Design the skid plate under the nose of an outdoor inspection robot; 120 a year. It takes scrapes and carries equipment.

Datum: middle of the hull's flat steel front, 398 mm above the floor; x points back, y to the robot's right, z up.
- Charging pad, 140 x 200 x 16 mm, 1.1 kg: centre near x = -143, z = -117, facing forward and 11 degrees down. M4 screws at ±58 mm along the slope and ±88 mm across; its cable leaves from the middle of its back.
- Junction box, 0.5 kg, on top: M4 at (-137.5, -139) and (-24.5, -87) in x, y.
- Sounder, 0.3 kg, on top: M4 at x = -126 and -54, y = 122.
- Two M18 sensors look down from z = -233, at x = -92, y = ±60. Their leads come down from the junction box.
- Side cheeks meet the plate at y = ±150.

One strip of 3 mm S355 does the whole job: a level shelf for box and sounder, a sloping face for the pad, and a low lip for the two sensors. Two bends make it, so there is no seam where the plate scrapes. The slope drops 233 mm while it runs back 45 mm, which gives the 11 degrees.

The strip is 320 mm wide, so it reaches 10 mm past the cheeks' middles and leaves room for their welds. Its rear edge is welded to the hull.

Equipment screws pass through 4.5 mm holes into nuts, since 3 mm is little thread for M4. Leads pass through 20 mm holes: two in the shelf, with grommets, and one behind the pad. The sensors get 18.5 mm holes. Free edges are broken by 0.5 mm for people's hands.

The model, in build123d:

```python
"""Guard. Skid plate under the nose; it carries the charging receiver.
Origin and axes are the brief's."""

import math
from build123d import *

CLEAR = {3: 3.4, 4: 4.5, 5: 5.5, 6: 6.6, 8: 9, 10: 11, 12: 13}
EDGE_BREAK = 0.5
DOWN = (Align.CENTER, Align.CENTER, Align.MAX)


def grid(xs, ys):
    return [(x, y) for x in xs for y in ys]


EAR = 12
JUNCTION_SCREWS = [(-56.5, -26), (56.5, 26)]
SPEAKER = (60, 60, 45)
RANGER_D = 18
GUARD_T = 3
GUARD_W = 320
GUARD_PATH = [(0, 0), (-165, 0), (-120, -233), (-75, -233)]
GUARD_SLOPE = math.degrees(math.atan2(GUARD_PATH[2][0] - GUARD_PATH[1][0], -GUARD_PATH[2][1]))
GROMMET_D = 20
RECEIVER_SCREWS = grid((-58, 58), (-88, 88))
DROP_SENSORS, FRONT_JUNCTION_AT, SPEAKER_AT = [(-92, -60), (-92, 60)], (-81, -113), (-90, 122)
DROP_LEAD_HOLES = grid([-93], (-22, 22))


def on(points, z=0):
    return [Pos(x, y, z) for x, y in points]


def nest(*levels):
    """Every place of each list within every place of the list before it."""
    places = [Location()]
    for level in levels:
        places = [a * b for a in places for b in (level if isinstance(level, list) else [level])]
    return places


def ears(size, at=(0, 0)):
    return [(at[0] + s * (size[0] + EAR) / 2, at[1]) for s in (-1, 1)]


GUARD_FACE = Pos((GUARD_PATH[1][0] + GUARD_PATH[2][0]) / 2, 0, GUARD_PATH[2][1] / 2) * Rot(0, -90 - GUARD_SLOPE, 0) * Pos(Z=GUARD_T / 2)


def bent_section(path, t, radius=None):
    """Section of a sheet whose middle follows the path; the inside radius is 1.5 thicknesses unless given."""
    with BuildSketch(Plane.XZ, mode=Mode.PRIVATE) as sheet:
        with BuildLine():
            middle = FilletPolyline(*path, radius=(radius or 1.5 * t) + t / 2, mode=Mode.PRIVATE).wire()
            for e in middle.edges():
                for s in (-t / 2, t / 2):
                    points = [e @ u + (e % u).cross(Vector(0, 0, s)) for u in (0, 0.5, 1)]
                    Line(points[::2]) if e.geom_type == GeomType.LINE else ThreePointArc(points)
            for u in (0, 1):
                Line([middle @ u + (middle % u).cross(Vector(0, 0, s)) for s in (-t / 2, t / 2)])
        make_face()
    return sheet.sketch


def drill(places, d, depth):
    with Locations(*places):
        Cylinder(d / 2, depth, align=DOWN, mode=Mode.SUBTRACT)


def creases(part):
    """The edges at which two faces meet at an angle."""
    owners = {}
    for face in part.faces():
        for edge in face.edges():
            owners.setdefault(edge, []).append(face)
    return [e for e, (f, g) in owners.items() if f.normal_at(e @ 0.5).get_angle(g.normal_at(e @ 0.5)) > 1]


GUARD_SCREWS = nest(GUARD_FACE, on(RECEIVER_SCREWS)) + nest(Pos(*FRONT_JUNCTION_AT), on(JUNCTION_SCREWS, GUARD_T / 2)) + on(ears(SPEAKER, SPEAKER_AT), GUARD_T / 2)

with BuildPart() as guard:
    extrude(bent_section(GUARD_PATH, GUARD_T), GUARD_W / 2, both=True)
    chamfer([e for e in creases(guard.part) if e.center().X < -1], EDGE_BREAK)  # its rear edge lies in a seam
    drill(GUARD_SCREWS, CLEAR[4], GUARD_T)
    drill([GUARD_FACE, *on(DROP_LEAD_HOLES, GUARD_T / 2)], GROMMET_D, GUARD_T)
    drill(on(DROP_SENSORS, GUARD_PATH[-1][1] + GUARD_T / 2), RANGER_D + 0.5, GUARD_T)

result = guard.part
```
